- Covers the bare middle of a frameless motor's stator, against dust, damp and touch.
- Datum: the middle of the stator, on the shaft's axis.
- Stator: a laminated steel stack, 112 mm in diameter and 84 mm long.
- A crankcase seats over 4 mm of the stack at each end, which leaves 76 mm bare between them. Through bolts pull both crankcases hard against the stack; nothing else may take that clamping force.
- The crankcases' rims are 122 mm in outside diameter.
- It must not rattle or turn at 1,380 rpm.
- The stack gives off heat through this piece.
- Number needed: 40,000 a year.

This cover carries no load, so 1 mm DC01 sheet is enough. It is sheared from coil, rolled and seam welded into a plain ring.

The bore is 111.9 mm, 0.1 mm under the stator, and the ring is pressed on. The grip stops rattling without screws, and steel against steel lets the heat out.

The length is 75.5 mm in a 76 mm gap. The 0.5 mm to spare ensures that the crankcases meet the stack first, and the through bolts never squeeze the ring. At 113.9 mm outside it stays below the crankcases' rims.

Powder coat goes on the outside only; inside it would upset the press fit.

CAD program (OpenSCAD, mm):

```openscad
// Motor shell.

$fn = 360;

PRESS = 0.1;
BAND_T = 1;
BAND_L = 75.5;
STATOR_D = 112;

d = STATOR_D - PRESS + 2 * BAND_T;
bore = STATOR_D - PRESS;
start = -BAND_L / 2;
eps = 0.01;

module ring() {
    translate([0, 0, start])
        difference() {
            cylinder(d = d, h = BAND_L);
            translate([0, 0, -eps])
                cylinder(d = bore, h = BAND_L + 2 * eps);
        }
}

ring();
```
